The nose of a small camera drone needs a piece that carries its two headlights and takes the knocks. Coordinates in mm: table z = 0, centreline x = 0, nose toward -y.

- It sits between the lower body's ledge at z 15.3 and the upper shell's hood at z 25.1.
- Two 2.0 pins hang from the upper shell at (±5, -41.1), from a shoulder at z 23 down to z 20.6.
- Lamps: two 3 mm LEDs with 3.8 flanges, axes at z 19.2, about 28 apart, each aimed 45° outward. They are fitted from inside.
- A tilting camera hangs behind and below, on a pivot at y -33.6, z 17.2. Its ears must stop against this piece at y -37.8, z 15.9 when it looks level. Its pivot brackets reach x ±11.8 and forward to y -35.6.
- The front arms' hinge lugs stand behind its two ends, with the upper shell's cheeks over them. The lugs' front faces run from (±20.7, -35.3) inward and back to (±15.9, -32.2).
- Load: 20 N rearward on the nose.
- Volume: 200,000 a year.

Two lamps aimed 45° to each side lie square to each other, and that settles the mould. The brow lies turned by 45° in it, so that two slides at right angles each draw one lamp seat. It is moulded in ABS with a 1.2 mm outer wall.

Each lamp shines through a flat corner facet. A block behind the facet holds the LED in a 3.2 mm bore, and the flange stops on the block's back face. The bore flares to 3.8 mm round the dome.

Two bosses with 2.15 mm holes take the upper shell's pins, with room for glue. Shared equally, the 20 N knock puts 10 N on each pin, about 3 MPa of shear in 2 mm of plastic.

The back is open for the camera and its brackets, and the arch's lower lip is the camera's level stop. A small post carries the gate's scar, which the hood hides.

The part in CadQuery (millimetres):

```python
"""Brow."""

import cadquery as cq
from math import atan2, cos, degrees, radians, sin, tan

WALL = 1.0
DRAFT = 0.6
SHUT_OFF = 3.2  # lean of an opening's edge at which the mould's halves meet
PLAY = 0.1
FAR = 60  # length of a cut that runs right through
HINGE_X, HINGE_Y = 24, 30
ARM_SWEEP = 32
LUG_R = 6.1
LUG_FROM = 15.85
CAMERA_BAY = 10.4
BROW_NOSE, BROW_ARC, BROW_TOP, BROW_CREASE, BROW_LIP, BROW_BOTTOM = -45.6, 50, 25.1, 21.3, 15.9, 15.3
BROW_RAKE, BROW_LIP_Y, BROW_SEAM = 46, -37.8, BROW_TOP - 0.15
BROW_CORNER, BROW_FLANK = (10.9, -44.3), (19.3, -35.9)
FACET_LEAN, BROW_WALL = 8.5, 1.2
LAMP_ALONG = 5.2
LAMP_Z = 19.2
LAMP_OUT = 0.9
LAMP_PAD, GATE_POST_IN, GATE_POST_D = 2.45, 2.3, 1.3  # half the block round a headlight, and the post on it that carries the gate's scar
BROW_PIN, BROW_PIN_D, BROW_SOCKET_TOP = (5, -41.1), 2, 23
PIVOT_Y = -33.6
PIVOT_Z = 17.2
PIVOT_END = 11.8
SEAT_HALF = 2
HINGE = cq.Location((HINGE_X, HINGE_Y, 0), (0, 0, 1), ARM_SWEEP)  # the right rear arm's hinge, x along the open arm; the front lugs are its mirror image
FACET_TURN = degrees(atan2(BROW_FLANK[1] - BROW_CORNER[1], BROW_FLANK[0] - BROW_CORNER[0]))


def lean(height, angle=DRAFT):
    return height * tan(radians(angle))


def mirrored(half):
    """An outline from its right half."""
    return half + [(-x, y) for x, y in half[::-1] if x]


def block(x0, x1, y0, y1, z0, z1):
    return cq.Workplane("XY", origin=(x0, y0, z0)).box(x1 - x0, y1 - y0, z1 - z0, centered=False)


def half_space(plane, inset=0.0):
    """All that lies ahead of a plane, which is first moved inset along its normal."""
    return cq.Workplane(plane).workplane(offset=inset).rect(4 * FAR, 4 * FAR).extrude(4 * FAR)


def pin(at, d, root, tip, draft=DRAFT):
    """A round post or hole of diameter d at its tip, drafted toward its root."""
    base = cq.Vector(*at, root)
    way = cq.Vector(0, 0, 1 if tip > root else -1)
    high = abs(tip - root)
    if draft:
        return cq.Workplane(obj=cq.Solid.makeCone(d / 2 + lean(high, draft), d / 2, high, base, way))
    return cq.Workplane(obj=cq.Solid.makeCylinder(d / 2, high, base, way))


def rib(x0, x1, y0, y1, root, tip, draft=DRAFT):
    """A rib or pocket of the given plan at its tip, drafted toward its root."""
    more = lean(abs(tip - root), draft)
    return (
        cq.Workplane("XY", origin=((x0 + x1) / 2, (y0 + y1) / 2, root))
        .rect(abs(x1 - x0) + 2 * more, abs(y1 - y0) + 2 * more)
        .extrude(tip - root, taper=draft)
    )


def lead_in(at, d, z, way, size=0.3):
    """The chamfer at the mouth of a hole that runs from z along way."""
    return cq.Workplane(
        obj=cq.Solid.makeCone(d / 2 + size, d / 2 - PLAY, size + PLAY, cq.Vector(*at, z), cq.Vector(0, 0, way))
    )


def facet(side):
    """The corner face of the brow that carries a headlight; its z points inward."""
    turn, tip = radians(FACET_TURN), radians(FACET_LEAN)
    return cq.Plane(
        origin=(side * BROW_CORNER[0], BROW_CORNER[1], BROW_TOP),
        normal=(-side * sin(turn) * cos(tip), cos(turn) * cos(tip), sin(tip)),
    )


def lamp_plane(side):
    """Where a headlight's axis leaves its facet; z points outward."""
    turn, back = radians(FACET_TURN), lean(BROW_TOP - LAMP_Z, FACET_LEAN)
    out = cq.Vector(side * sin(turn), -cos(turn), 0)
    at = cq.Vector(side * (BROW_CORNER[0] + LAMP_ALONG * cos(turn)), BROW_CORNER[1] + LAMP_ALONG * sin(turn), LAMP_Z) - out * back
    return cq.Plane(origin=at, xDir=(cos(turn), side * sin(turn), 0), normal=out)


def brow_body(inset=0.0, top=BROW_TOP):
    """The brow's outside; with an inset, the room in it, which is open to the rear."""
    rake = radians(BROW_RAKE)
    crease = BROW_CREASE + inset * tan(rake / 2)
    r = BROW_ARC - lean(BROW_TOP - BROW_CREASE, 4) - inset
    bottom = BROW_BOTTOM + inset
    body = (
        cq.Workplane("XZ", origin=(0, BROW_NOSE + BROW_ARC, 0))
        .polyline([(0, bottom), (r - (crease - bottom) * tan(rake), bottom), (r, crease), (r + lean(top - crease, 4), top), (0, top)])
        .close()
        .revolve(360, (0, 0, 0), (0, 1, 0))
        .intersect(half_space(cq.Plane(origin=(0, -31 + 2 * inset, BROW_TOP), normal=(0, -1, 0))))
    )
    for side in (1, -1):
        flank = cq.Plane(origin=(side * BROW_FLANK[0], 0, BROW_TOP), normal=(-side, 0, lean(1, SHUT_OFF)))
        a, b, c = cq.Vector(side * 10.8, -44.15, BROW_CREASE), cq.Vector(side * 10.2, -38.55, BROW_LIP), cq.Vector(side * 15.9, -35.7, BROW_BOTTOM)
        under = cq.Plane(origin=a, normal=(c - a).cross(b - a) * side)
        for plane in (facet(side), flank, under):
            body = body.intersect(half_space(plane, inset))
    return body


def brow_back():
    """What the brow leaves free: the front arms' lugs, the upper shell's cheeks, the camera's swing and its pivot brackets."""
    corner = [(HINGE * cq.Location((x, LUG_R + 0.35, 0))).toTuple()[0] for x in (-10, 0)]
    return (
        cq.Workplane("XY", origin=(0, 0, BROW_TOP + 1))
        .polyline(mirrored([(corner[0][0] + 3.2, -corner[0][1] - 2), (corner[1][0], -corner[1][1]), (corner[1][0], 0)]))
        .close()
        .extrude(-12, taper=DRAFT)
        .union(rib(-CAMERA_BAY + 0.2, CAMERA_BAY - 0.2, BROW_LIP_Y, 0, BROW_TOP + 1, BROW_BOTTOM - 1))
        .union(rib(-PIVOT_END - 0.2, PIVOT_END + 0.2, PIVOT_Y - SEAT_HALF - 0.2, 0, BROW_TOP + 1, BROW_BOTTOM - 1))
        .union(block(-LUG_FROM, LUG_FROM, PIVOT_Y + SEAT_HALF - 0.6, 0, BROW_BOTTOM - 1, PIVOT_Z + 1))
    )


def brow_arch():
    """Its lip stops the camera at level."""
    return block(-CAMERA_BAY + 0.2, CAMERA_BAY - 0.2, -FAR, 0, 0, BROW_LIP)


def lamp_hole(side):
    """Seat of a T-1 (3 mm) lamp, with a flare round its dome."""
    hole = (
        cq.Workplane("XZ")
        .polyline([(0, -3.4), (1.6, -3.4), (1.6, -0.9), (1.9, -0.1), (1.9, FAR), (0, FAR)])
        .close()
        .revolve(360, (0, 0, 0), (0, 1, 0))
    )
    return cq.Workplane(obj=hole.val().moved(lamp_plane(side).location))


def gate_post():
    """Its end stands free under the hood."""
    at = lamp_plane(1).toWorldCoords((0, 0, -GATE_POST_IN))
    return pin((at.x, at.y), GATE_POST_D, LAMP_Z + LAMP_PAD, BROW_SEAM, 2)


fittings = cq.Workplane("XY")
for side in (1, -1):
    fittings = fittings.add(pin((side * BROW_PIN[0], BROW_PIN[1]), BROW_PIN_D + 2, BROW_BOTTOM, BROW_SOCKET_TOP))
    at = lamp_plane(side)
    pad = cq.Plane(origin=(at.origin.x, at.origin.y, 0), xDir=at.xDir, normal=(0, 0, 1))
    lamp_block = rib(-LAMP_PAD, LAMP_PAD, -1, 4.16 - LAMP_OUT - 0.03, BROW_BOTTOM, LAMP_Z + LAMP_PAD)
    fittings = fittings.add(lamp_block.val().moved(pad.location))
fittings = fittings.combine().intersect(brow_body(WALL / 2, BROW_TOP + 1))

part = (
    brow_body(0, BROW_SEAM)
    .cut(brow_body(BROW_WALL, BROW_TOP + 1))
    .union(fittings)
    .union(gate_post())
    .cut(brow_back())
    .cut(brow_arch())
)
for side in (1, -1):
    at = (side * BROW_PIN[0], BROW_PIN[1])
    part = (
        part.cut(lamp_hole(side))
        .cut(pin(at, BROW_PIN_D + 0.15, BROW_SOCKET_TOP, BROW_SOCKET_TOP - 2.8, 0))
        .cut(lead_in(at, BROW_PIN_D, BROW_SOCKET_TOP, -1, 0.3))
    )

result = part
```
